- Passes a lock nut's clamping force to the inner ring of a spindle's rear bearing. It turns with the spindle at up to 60 rev/min.
- Datum: rear face of the inner ring.
- Bearing 6002: inner ring 15 mm bore, 20.4 mm outside. The seal and the fixed outer ring lie beyond that and must stay free.
- Block: a fixed lip with a 26 mm opening surrounds the place and ends 2.08 mm behind the datum.
- Nut: M15 x 1, 25 mm outside, flat front face. It must not rub on the block.
- Shaft: 15.01 mm across at the bearing.
- Dusty workshop air; 300 products a year, one in each.

The nut is 25 mm across and the inner ring only 20.4. Pressed straight on the bearing, the nut would overhang the seal and turn inside the lip with just 0.5 mm round it. A ring 20 mm across fits inside the inner ring's edge and clears the block's opening by 3 mm all round.

Thickness follows from the lip. At 2.5 mm the washer carries the nut 0.42 mm past the lip's rear face, so nut and block don't touch. The bore is 15.1 mm and slides over the shaft by hand.

It is turned from free-cutting steel bar and parted off, with 0.3 mm chamfers on all edges, then blackened.

The model, in build123d:

```python
"""Tail washer."""

from build123d import *

TAIL_BEARING = (15, 32, 9, 20.4)  # 6002: bore, outside, width, inner ring
TAIL_WASHER_D, TAIL_WASHER_T = 20, 2.5
RING_EDGE = 0.3
TAIL_WASHER = (TAIL_WASHER_D, TAIL_BEARING[0] + 0.1, TAIL_WASHER_T)


def ring(outside, bore, length):
    with BuildPart() as turned:
        with BuildSketch():
            Circle(outside / 2)
            Circle(bore / 2, mode=Mode.SUBTRACT)
        extrude(amount=length)
        chamfer(turned.edges().filter_by(GeomType.CIRCLE), RING_EDGE)
    return turned.part


result = ring(*TAIL_WASHER)
```
